Closing a small drone from above, this cover meets the frame at z 41.3 (mm above ground; x from the centreline, y forward from midway between the rotors) over a plan from y -47.7 to 73. Screws of 1.7 mm come up from below at x ±3.5, y -42.5, through pads of the frame that stand 0.9 above that level, and at x ±18.5, y 39; two arm-pivot screws with 6 mm heads, tops at z 45.1, over springs 6.1 mm across, stand at x ±25, y 25.5 and need steadying against 0.10 N m of tilt. On top it takes, flush, a hatch 27.4 × 37 × 1.1 from y -14.6 to 22.4, with a nail notch 0.6 deep and 8.5 long in its right edge at y 3.7, and two hooks 4 wide at x ±11, y 3 that catch under a face at z 49, or instead a sensor with a 21 × 19 foot centred at y 3, whose socket, 8.4 × 2.4, rises to z 51.2 at y -1; electronics below need air from the nose. The yearly number is 100,000.

The shell is mostly a thin skin with many things to locate, so it is an ABS injection moulding with 1.1 mm walls. The outer walls lean in by 6°, and it leaves a mould without slides.

The hatch sits in a recess with 0.25 mm all round, on a ledge one wall lower, so the roof runs on flush. Inside that lies a well 22 × 20 mm with its floor at z 50.1, which clears the sensor's foot by 0.5 mm a side. The floor is 1.1 mm thick, so its underside at z 49 is the catch for the hooks, which pass through windows 4.6 mm long. Another window lets the socket through.

A bore that tapers to 6.3 mm closes round each pivot screw's head with 0.17 mm a side. Once the post below has bent through that play, it is held at both ends instead of standing as a cantilever. Nine slots of 1.0 mm at the back of a scoop in the nose let air in.

CAD program (CadQuery, mm):

```python
"""Top shell."""

from math import atan2, cos, hypot, radians, tan
import cadquery as cq

WALL = 1.1
DRAFT = 1.0
PIN_DRAFT = 0.75
GAP = 0.2
PILOT = {1.4: 1.1, 1.7: 1.3, 2: 1.6}  # thread-forming screws: core holes
SEAM = 41.3
ROOF = 57
SIDE, NOSE, LEAN = 19.3, 73, 6
TAIL = [(0, -49.3, 38), (17.9, -44, 6), (SIDE, -20, 60)]
SHOULDER, NOSE_CORNER = (29.9, 22.8, 1.5), (23.2, NOSE, 20.5)
WING = [(15, 5.5), SHOULDER, NOSE_CORNER]
WING_ROOF, WING_CROWN, WING_EDGE = [(0, 48.7), (23, 48.2), (36, 47.7), (50, 46.9), (58, 46.3), (66, 45.3), (75, 43.2)], 225, 1.2
SPINE_ROOF = [(-55, 50), (-41, 53.1), (-30, 54.5), (-15, 55), (5, 54.5), (22, 53.2), (36, 51.4), (50, 49), (58, 47.2), (65, 45.2), (72, 42.6)]
FLANK_LOW = [(0, -55), (11, -53), (20, -46.5), (23.6, -33), (23.9, -10), (20.8, 22), (18.6, 45), (16.4, 70)]  # the spine's bevel at the seam
FLANK_HIGH = [(0, -37.2), (4.5, -36.9), (8.2, -35.3), (11.2, -29.5), (13.4, -10), (13.2, 22), (11.9, 45), (9.7, 70)]  # and at ROOF
SPINE_END, SPINE_BLEND, SHOULDER_ROUND = 68, 3, 1.5
SCOOP_HALF, SCOOP_Y, VENTS, VENT_PITCH, VENT_W, VENT_L = 11.1, 49.8, 9, 2.1, 1.0, 1.5
HATCH_HALF, HATCH_Y, HATCH_R, HATCH_GAP, NAIL_SLOT = 13.7, (-14.6, 22.4), 3, 0.25, (0.6, 8.5)
WELL_HALF, WELL_Y, WELL_Z = 11, (-7, 13), 50.1  # well for the obstacle sensor
HOOK_Y = 3
HOOK_W = 4
SOCKET = (8.4, 2.4, 6.35)
SOCKET_Y = -1
TAB_Y = 3.7
TOP_SCREWS, TOP_SCREW_SUNK = [(3.5, -42.5), (18.5, 39)], (0.9, 0)  # the rear bosses end 0.9 above the seam, on the frame's pads
SKIRT_Z = 30.7
PIVOT_X = 25
FRONT = dict(y=25.5, z=41)
POST_TOP = 3.4
PIVOT_HEAD = (6, 0.7)
STEADY_D = 8.8
STEADY_BORE = 6.3


def slope(angle):
    return tan(radians(angle))


def rect(x0, x1, y0, y1, r=0):
    return [(x0, y0, r), (x1, y0, r), (x1, y1, r), (x0, y1, r)]


def around(x, y, w, h, r=0):
    return rect(x - w / 2, x + w / 2, y - h / 2, y + h / 2, r)


def flip(corners, side):
    return [(side * c[0], *c[1:]) for c in corners]


def whole(half):
    """A symmetric outline, or a symmetric set of points, from its right half."""
    return [*half, *flip([c for c in reversed(half) if c[0]], -1)]


def outline(corners, z=0.0, inset=0.0):
    """A closed wire through corners (x, y, radius) at height z, moved inward by inset."""
    points = [cq.Vector(c[0], c[1], z) for c in corners]
    sense = 1 if sum(a.cross(b).z for a, b in zip(points, points[1:] + points[:1])) > 0 else -1
    ends = []
    for k, p in enumerate(points):
        a, b = (p - points[k - 1]).normalized(), (points[(k + 1) % len(points)] - p).normalized()
        turn = atan2(a.cross(b).z, a.dot(b)) * sense
        p = p + cq.Vector(0, 0, sense).cross(a + b) * (inset / (1 + a.dot(b)))
        r = max(corners[k][2] - (inset if turn > 0 else -inset), 0.2) if any(corners[k][2:]) else 0
        run = r * tan(abs(turn) / 2)
        ends.append((p - a * run, p + (b - a).normalized() * (r / cos(turn / 2) - r), p + b * run) if r else (p, None, p))
    edges = []
    for (start, middle, end), following in zip(ends, ends[1:] + ends[:1]):
        if middle is not None:
            edges.append(cq.Edge.makeThreePointArc(start, middle, end))
        if (following[0] - end).Length > 1e-5:
            edges.append(cq.Edge.makeLine(end, following[0]))
    return cq.Wire.assembleEdges(edges)


def drafted(corners, z0, z1, draft=DRAFT, inset=0.0, at=None):
    """A prism that narrows from z0 to z1; the outline holds at the height at (z0 if left out)."""
    rate = slope(draft) * (1 if z1 > z0 else -1)
    if not draft:
        prism = cq.Solid.extrudeLinear(outline(corners, z0, inset), [], cq.Vector(0, 0, z1 - z0))
    else:
        prism = cq.Solid.makeLoft([outline(corners, z, inset + (z - (z0 if at is None else at)) * rate) for z in (z0, z1)], True)
    return cq.Workplane(obj=prism)


def boss(points, z0, z1, d, draft=DRAFT):
    """Round posts from z0 to z1, d across at z1."""
    height = abs(z1 - z0)
    return cq.Workplane("XY").newObject([
        cq.Solid.makeCone(d / 2 + height * slope(draft), d / 2, height, cq.Vector(p[0], p[1], z0), cq.Vector(0, 0, z1 - z0))
        for p in points
    ])


def pilot(points, z0, z1, screw):
    """Deep core holes for thread-forming screws, of the nominal size at half their depth."""
    return boss(points, z0, z1, PILOT[screw] - abs(z1 - z0) * slope(PIN_DRAFT), PIN_DRAFT)


def under_spine(drop):
    """All that lies lower than drop under the spine's roof."""
    return (
        cq.Workplane("YZ", origin=(-40, 0, 0))
        .spline([(y, z - drop) for y, z in SPINE_ROOF])
        .lineTo(SPINE_ROOF[-1][0], SEAM - 5)
        .lineTo(SPINE_ROOF[0][0], SEAM - 5)
        .close()
        .extrude(80)
    )


def flank(half, z, inset):
    """The outline of the spine's bevel at one height."""
    points = [cq.Vector(x, y, z) for x, y in [*flip(half[:0:-1], -1), *half]]
    ways = [(points[min(k + 1, len(points) - 1)] - points[max(k - 1, 0)]).normalized() for k in range(len(points))]
    points = [p + cq.Vector(-w.y, w.x, 0) * (inset * (1.15 + 0.4 * w.x ** 2)) for p, w in zip(points, ways)]
    steps = [hypot(b[0] - a[0], b[1] - a[1]) for a, b in zip(FLANK_LOW, FLANK_LOW[1:])]
    run = [float(sum(steps[:k])) for k in range(len(half))]
    curve = cq.Edge.makeSpline(points, parameters=[-s for s in run[:0:-1]] + run)
    return cq.Wire.assembleEdges([curve, cq.Edge.makeLine(points[-1], points[0])])


def roof_section(y, top, edge):
    """The wing's cross-section at y, under a crowned roof."""
    left, right = cq.Vector(-35, y, edge), cq.Vector(35, y, edge)
    low_left, low_right = cq.Vector(-35, y, SKIRT_Z), cq.Vector(35, y, SKIRT_Z)
    return cq.Wire.assembleEdges([
        cq.Edge.makeThreePointArc(left, cq.Vector(0, y, top), right),
        cq.Edge.makeLine(right, low_right),
        cq.Edge.makeLine(low_right, low_left),
        cq.Edge.makeLine(low_left, left),
    ])


def is_crease(edge):
    """A curved edge between the seam and ROOF."""
    return edge.geomType() == "BSPLINE" and SEAM + 1 < edge.positionAt(0.5).z < ROOF - 1


def canopy(wall):
    """The top shell's outer body, or with a wall the room inside it."""
    low = SEAM - (0.5 if wall else 0)
    arcs = [(y, z - wall, z - wall - 35 ** 2 / (2 * WING_CROWN)) for y, z in WING_ROOF]
    roof = cq.Workplane(obj=cq.Solid.makeLoft([roof_section(*arc) for arc in arcs]))
    bevel = cq.Workplane(obj=cq.Solid.makeLoft([flank(FLANK_LOW, SEAM - 1, wall), flank(FLANK_HIGH, ROOF, wall)], True))

    wing = drafted(whole(WING), low, ROOF, LEAN, wall, at=SEAM).intersect(roof)
    if not wall:
        wing = wing.faces(">Z").edges().filter(lambda e: e.positionAt(0.5).y > WING[0][1] + 2).fillet(WING_EDGE)

    spine = drafted(whole([*TAIL, (SIDE, SPINE_END)]), low, ROOF, LEAN, wall, at=SEAM).intersect(bevel)
    if not wall:
        spine = spine.edges().filter(lambda e: is_crease(e) and e.positionAt(0.5).y < SHOULDER[1]).fillet(SHOULDER_ROUND)
        blend = (  # the spine grows softly out of the wing
            bevel.union(roof)
            .intersect(drafted(whole([(SIDE + 2.5, 2), (SIDE - 2, SPINE_END)]), SEAM, ROOF - 0.5, 0))
            .edges()
            .filter(lambda e: is_crease(e) and abs(e.positionAt(0.5).x) < SIDE - 1 and 10 < e.positionAt(0.5).y < 60)
            .fillet(SPINE_BLEND)
            .intersect(drafted(whole(WING), SEAM + 1, ROOF, LEAN, WING_EDGE, at=SEAM))
        )
        spine = spine.union(blend)
    return (
        spine.intersect(under_spine(wall))
        .cut(drafted(rect(-SCOOP_HALF, SCOOP_HALF, SCOOP_Y, NOSE + 5, 2.5), ROOF, SEAM - 1, 3, -wall, at=47))
        .union(wing)
    )


HATCH = rect(-HATCH_HALF, HATCH_HALF, *HATCH_Y, HATCH_R)
WELL = rect(-WELL_HALF, WELL_HALF, *WELL_Y, 1.5)
NAIL_POCKET = rect(WELL_HALF + WALL + 0.2, HATCH_HALF + HATCH_GAP, TAB_Y - NAIL_SLOT[1] / 2, TAB_Y + NAIL_SLOT[1] / 2)  # lets a nail under the hatch
FRONT_PIVOTS = whole([(PIVOT_X, FRONT["y"])])

inside = canopy(WALL)
room = (
    inside
    .cut(drafted(HATCH, SEAM, ROOF, 0, -HATCH_GAP - WALL).cut(under_spine(2 * WALL)))  # ledge under the hatch
    .cut(drafted(NAIL_POCKET, SEAM, ROOF, 0, -WALL).cut(under_spine(3 * WALL)))
    .cut(drafted(WELL, ROOF, WELL_Z - WALL, inset=-WALL, at=WELL_Z))
)
for point, sunk in zip(TOP_SCREWS, TOP_SCREW_SUNK):  # screw bosses
    room = room.cut(boss(whole([point]), ROOF, SEAM + sunk, 3.4))
room = room.cut(boss(FRONT_PIVOTS, ROOF, SEAM, STEADY_D))

shell = (
    canopy(0)
    .cut(room)
    .cut(drafted(HATCH, SEAM, ROOF, 0, -HATCH_GAP).cut(under_spine(WALL)))  # hatch recess
    .cut(drafted(NAIL_POCKET, SEAM, ROOF, 0).cut(under_spine(2 * WALL)))
    .cut(drafted(WELL, ROOF, WELL_Z, at=WELL_Z))
)
for side in (1, -1):  # windows for the hatch's hooks
    window = flip(rect(WELL_HALF - 2.4, WELL_HALF, HOOK_Y - HOOK_W / 2 - 0.3, HOOK_Y + HOOK_W / 2 + 0.3), side)
    shell = shell.cut(drafted(window, WELL_Z, WELL_Z - 2, 0))
# the sensor's socket reaches up from the electronics below
shell = shell.cut(drafted(around(0, SOCKET_Y, SOCKET[0] + 1, SOCKET[1] + 1, 0.5), WELL_Z + 1, WELL_Z - 2, 0))
shell = shell.cut(boss(FRONT_PIVOTS, SEAM, FRONT["z"] + POST_TOP + PIVOT_HEAD[1] + GAP, STEADY_BORE, 2 * DRAFT))
cores = (  # cored up to the roof
    cq.Workplane("XY", origin=(0, 0, SEAM))
    .pushPoints(FRONT_PIVOTS)
    .circle((STEADY_BORE - 0.6) / 2)
    .extrude(ROOF - SEAM)
    .intersect(inside)
)
vents = (  # vents at the back of the scoop
    cq.Workplane("XY", origin=(0, SCOOP_Y + 0.1 + VENT_L / 2, SEAM))
    .rarray(VENT_PITCH, 1, VENTS, 1)
    .rect(VENT_W, VENT_L)
    .extrude(ROOF - SEAM)
)
shell = shell.cut(cores).cut(vents)
for point, sunk, depth in zip(TOP_SCREWS, TOP_SCREW_SUNK, (7.6, 4.5)):
    shell = shell.cut(pilot(whole([point]), SEAM + sunk, SEAM + sunk + depth, 1.7))

result = shell
```
